This is the equipment tray under an indoor aircraft's wing. Stations run aft from the middle of its main front edge.

Along the centreline it joins a square carbon tube of 3 × 3 mm, from station -51 to 144, flush with both faces. A pylon's tab, 3 mm thick, follows directly behind, up to station 170. Two crossbars lie underneath at stations 50.2 and 130.2. From each, two round bosses of 3.4 mm rise past the tray, 11.5 mm to each side, leaning toward station 90.

On top, a 10 mm wide battery strip runs from station -51 to 99; the 20 g battery normally sits at -24. Underneath go a plate for the control board, up to station -5, which weighs about 9 g with all that it carries, centred at -35; a load release, up to station 78, with a 50 g load at 71; and a receiver of 26 × 15 mm at 146, held by a band of tape that passes under it from edge to edge of the tray.

A 3 g pull-up is the worst load. Keep it below 5 g. Three a year.

At 3 g the battery weighs 0.59 N and hangs 74 mm ahead of the front crossbar: 44 N mm. The control board's plate, with all that it carries, adds 0.26 N at 85 mm: 22 N mm, so 66 N mm in all. The 50 g load hangs between the crossbars and bends the other way, by at most 23 N mm. At 66 N mm a foam strip 12 × 3 mm would see 3.7 MPa, too much for foam, while the square tube sees 17 MPa, which is little for carbon. So the tube carries, and the tray only spreads and locates. Laser-cut foam of 3 mm does that, and lies flush with the tube.

The main part is 266 × 30 mm. Ahead of it a 12 mm wide seat runs forward to station -51 and supports the battery strip. A slot of 3.1 mm, open at the front, takes first the tube and then the pylon's tab.

Four notches in the edges, 6.1 mm long and 5.5 mm deep, let the leaning bosses pass, and leave 19 mm of width between them. From station 192 the rear is forked by an 8 mm slot, which saves about 0.3 g. The whole weighs about 3.2 g.

The part in CadQuery (millimetres):

```python
"""Tray. The long slot takes the spine (the square carbon tube), and behind it the pylon's tab.
Drawn flat: x runs aft from the main front edge, and z = 0 is the middle of the thickness."""

from math import cos, radians, sin
import cadquery as cq

STOUT = 3
GLUE = 0.1
SPAR_Y = 268
SPAR_Z = 187
TRAY_Y, TRAY_Z, TRAY_SLOPE, TRAY_L, TRAY_W = 173, 130, 4.5, 266, 30
FORK_FROM, FORK_W = 192, 8
SPINE_FROM = -51
SPINE_W = STOUT
PYLON_TO = 170
YOKE_REACH = 40
YOKE_NOTCH = (-1.5, 4.6, 5.5)
SEAT_W = 12


def slant(angle):
    """Aft and up, pitched so that aft rises by the angle."""
    a = radians(angle)
    return cq.Vector(0, cos(a), sin(a)), cq.Vector(0, -sin(a), cos(a))


TRAY_AFT, TRAY_UP = slant(-TRAY_SLOPE)


def on_tray(station, x=0, up=0):
    """A point measured from the middle of the tray's front lower edge."""
    return cq.Vector(x, TRAY_Y, TRAY_Z) + TRAY_AFT * station + TRAY_UP * up


SPAR_STATION = (cq.Vector(0, SPAR_Y, SPAR_Z) - on_tray(0)).dot(TRAY_AFT)

start, end, depth = YOKE_NOTCH

seat = cq.Workplane("XY", origin=(SPINE_FROM, 0, 0)).box(-SPINE_FROM, SEAT_W, STOUT, centered=(False, True, True))
spine_slot = cq.Workplane("XY", origin=(SPINE_FROM, 0, 0)).box(
    PYLON_TO + GLUE - SPINE_FROM, SPINE_W + GLUE, 2 * STOUT, centered=(False, True, True)
)
yoke_notches = (
    cq.Workplane("XY", origin=(SPAR_STATION, 0, 0))
    .rarray(2 * YOKE_REACH - start - end, TRAY_W, 2, 2)
    .rect(end - start, 2 * depth)
    .extrude(STOUT, both=True)
)
fork = (
    cq.Workplane("XY", origin=(TRAY_L, 0, 0))
    .slot2D(2 * (TRAY_L - FORK_FROM), FORK_W)
    .extrude(STOUT, both=True)
)

tray = (
    cq.Workplane("XY")
    .box(TRAY_L, TRAY_W, STOUT, centered=(False, True, True))
    .union(seat)
    .cut(spine_slot)
    .cut(yoke_notches)
    .cut(fork)
)

result = tray
```
